On the lifting head of a ribbon screen printer, the bar that carries the screen is fixed at two points 936 mm apart, where feet hold its top 28 mm below the underside of the head's beam; this part ties the bar to the beam near mid-length and keeps the same 28 mm there. The bar has a clearance hole for an M6 screw, 16 mm behind its front face and 14 mm before its back, the beam has an M6 thread above it, and the joint must not work loose although the head lands 600 times an hour. The whole head weighs 450 N with a full screen, of which the bar carries a part; the machine stands indoors, and 60 pieces are needed a year.

The gap decides this part. Screwed tight between bar and beam, a short post would bow the bar upward and a long one would press it down, so the block is milled to 28 mm. Sixty small blocks a year need no tooling, and 6061-T6 mills easily.

A 6.6 mm hole runs through its height for the M6 screw that pulls bar, post and beam together. Even if the full 450 N hung on that screw, it would see only 450 N / 20 mm² = 22 MPa.

Landing shocks could still loosen it. An M5 thread in the front face, at half height, therefore takes a set screw that presses on the M6 screw and locks it. The section is 18 × 16 mm: the 16 mm depth leaves 8 − 3.3 = 4.7 mm of metal in front of the hole, almost six turns of M5, and stays within the bar's 30 mm.

CAD program (OpenSCAD, mm):

```openscad
// Bar post. Hangs the middle of the fixed bar from the beam.

$fn = 96;

CLEAR_6 = 6.6;
BEAM_Z = 1142;
BEAM_H = 136;
BAR_Z = 1026;
BAR_H = 40;
BAR_POST = [18, 16];
BAR_POST_H = BEAM_Z - BAR_Z - (BEAM_H + BAR_H) / 2;
eps = 0.01;

difference() {
    translate([-BAR_POST[0] / 2, -BAR_POST[1] / 2, 0])
        cube([BAR_POST[0], BAR_POST[1], BAR_POST_H]);

    translate([0, 0, -eps])
        cylinder(d = CLEAR_6, h = BAR_POST_H + 2 * eps);

    // M5 for the set screw that locks its bolt
    translate([0, 0, BAR_POST_H / 2])
        rotate([90, 0, 0])
            cylinder(d = 5, h = BAR_POST[1] / 2 + eps);
}
```
